A drone's folding arm is screwed between two hub plates, yet it must swing freely with its screws fully tight. This part goes round five of each arm's six screws.

- The plate is 1.5 mm thick, within 0.1 mm. The part sits in a reamed 4.00 mm hole, or slides along a 4.1 mm slot.
- An M2.5 screw passes through it and is tightened to 0.45 N m into the arm's clamp, whose flat face lies against the plate.
- The plate must stay captive, with at least 0.1 mm of end play.
- Side play in the reamed hole: 0.03 mm, because it is magnified at the motor.
- Side load: up to 400 N, from a knock at the motor.
- Outdoors, unlubricated. 6,000 a year.

The screw has to clamp something other than the plate. So the sleeve is 1.8 mm long, 0.3 mm more than the nominal sheet, and its end is drawn hard onto the clamp. With the thickest sheet 0.2 mm of play is left.

The outside is 3.97 mm for the reamed hole. A 6 mm flange, 1 mm thick, overlaps the 4.1 mm slot by almost 1 mm on each side and keeps the plate captive.

The bore is 2.6 mm, close on the screw, to leave as much end face as possible. At 0.45 N m the screw pulls about 900 N. Over the 5.3 mm² inside the end's small chamfer, that is 170 MPa. Stainless 303 bears this, turns cleanly from bar and doesn't rust in the slot. A side load of 400 N gives 400 / (3.97 × 1.2) = 84 MPa on the plate, between the small chamfers.

The model, in build123d:

```python
"""Guide bush."""

from build123d import *

HUB_T = MOUNT_T = 1.5
LEAD_IN = 0.3
BUSH_HOLE, BUSH_PLAY, BUSH_BORE = 4, 0.03, 2.6  # reamed H7; the motor nods by 0.5 on this play
FLANGE_D, FLANGE_T = 6, 1
FLANGE_PLAY = 0.3  # outlasts a thick sheet and the closing of the clamp's slit
BUSH_L = HUB_T + FLANGE_PLAY
UP = (Align.CENTER, Align.CENTER, Align.MIN)
DOWN = (Align.CENTER, Align.CENTER, Align.MAX)
length = BUSH_L

with BuildPart() as sleeve:
    Cylinder((BUSH_HOLE - BUSH_PLAY) / 2, length, align=DOWN)
    chamfer(sleeve.edges().sort_by(Axis.Z)[0], LEAD_IN / 2)
    Cylinder(FLANGE_D / 2, FLANGE_T, align=UP)
    Hole(BUSH_BORE / 2)

result = sleeve.part
```
